A sonar processor works at 6000 m inside this tube, on a chassis whose guide disc is 92.2 mm across. Measured from the fore end, the tube is closed at 0 and 760 mm by caps of 114 mm diameter, each with a 93.9 mm spigot, 26 mm long, that carries two O-rings and with six M4 screws on a 104 mm circle; it rests in three saddles, 40 mm long and hollowed to 111 mm diameter, centred at 276, 407 and 618 mm, where band clamps hold it. The sea presses with 60 MPa, a crane snatch must not slide the tube along its saddles, and one is needed a year.

The guide disc asks for a 93 mm bore, and the caps suggest 114 mm outside. At each saddle I turn a waist to 111 mm, 44 mm long, so the shoulders stop the tube from sliding and friction isn't relied on.

Between the mouths, the waists are the thinnest places, with 9 mm of wall. There the hoop stress is 2 x 60.3 x 55.5² / (55.5² - 46.5²) = 405 MPa, about half the yield of titanium grade 5. Grade 2, at 275 MPa, would fail.

Each mouth is bored 94 mm for 30 mm, which seats the spigot with 0.1 mm of play, and opens to 97 mm over the first 5 mm so the O-rings aren't cut on entry. The M4 threads are 12 mm deep and blind. The screws only hold the caps until the sea seats them. The tube is turned outside and bored through from heavier stock.

The model, in build123d:

```python
"""Small tube."""

import math
from types import SimpleNamespace
from build123d import *

EDGE_BREAK = 0.3  # on the edges of the waists' shoulders, which a hand meets
SADDLE_Y = [1426, 1557, 1768]
SEAL_BORE_L = 30
LEAD_IN = (1.5, 5)
SMALL = SimpleNamespace(d=114, bore=94, room=93, length=760, flange=(114, 22), boss=None, hollow=0, screws=6, screw=4, circle=104, tap=12, ring=85.32,  # O-ring AS568-237
                        ports=[(20, 12), (-20, 12)],
                        deck=-10, tray=(70, 540), t=2, side=14, tab=(36, 24), tab_holes=(9, 16), guide=10, way=None, link=[(16, 16)], probes=[505],
                        start=2, foot=[(31, 0), (31, 60), (18, 60), (18, 15)], foot_t=16, deck_screws=(24.5, (14, 50)))
BOTTLE_Y = 1150
SADDLE_T = 40
WAIST_D, WAIST_W = SMALL.d - 3, SADDLE_T + 4  # each saddle sits in a waist, so that a snatch can't slide what it holds
PITCH = {3: 0.5, 4: 0.7, 5: 0.8, 6: 1, 8: 1.25, 10: 1.5, 12: 1.75, 16: 2}


def seat(point, axis=(0, 0, 1)):
    return Location(Plane(point, z_dir=axis))


def turned(points):
    """A solid of revolution about Z from (diameter, z) points."""
    return Solid.revolve(Face(Wire.make_polygon([(d / 2, 0, z) for d, z in points])), 360, Axis.Z)


def bolt_circle(housing):
    return [(housing.circle / 2 * math.cos(a), housing.circle / 2 * math.sin(a)) for k in range(housing.screws) for a in [(k + 0.5) * math.tau / housing.screws]]


def tap_drill(size):
    return round((size - PITCH[size]) * 20) / 20


def blind_taps(size, depth, places):
    """Tapped holes, each with its drill three pitches deeper."""
    core = tap_drill(size)
    end = depth + 3 * (size - core)
    return [at * turned([(0, 0), (size, 0), (size, -depth), (core, -depth), (core, -end), (0, -end - 0.3 * core)]) for at in places]


def seal_bore(h):
    """(diameter, depth) down a tube's mouth."""
    return [(h.bore + 2 * LEAD_IN[0], 0), (h.bore, LEAD_IN[1]), (h.bore, SEAL_BORE_L), (h.room, SEAL_BORE_L + 1)]


def tube(h, capped_ends):
    mouth = seal_bore(h)
    with BuildPart() as shell:
        add(turned([(h.d, 0), *mouth, *[(d, h.length - z) for d, z in mouth[::-1]], (h.d, h.length)]))
        for z, way in capped_ends:
            add(blind_taps(h.screw, h.tap, [seat((x, y, z), (0, 0, way)) for x, y in bolt_circle(h)]), mode=Mode.SUBTRACT)
    return shell.part


SMALL_WAISTS = [y - BOTTLE_Y for y in SADDLE_Y]
bottle_part = tube(SMALL, [(0, -1), (SMALL.length, 1)])
middles = SMALL_WAISTS

flank = [(WAIST_D, WAIST_W / 2), (SMALL.d - 2 * EDGE_BREAK, WAIST_W / 2), (SMALL.d + 2, WAIST_W / 2 + EDGE_BREAK + 1)]
with BuildPart() as case:
    add(bottle_part)
    add([Pos(0, 0, z) * turned(flank + [(d, -along) for d, along in flank[::-1]]) for z in middles], mode=Mode.SUBTRACT)

result = case.part
```
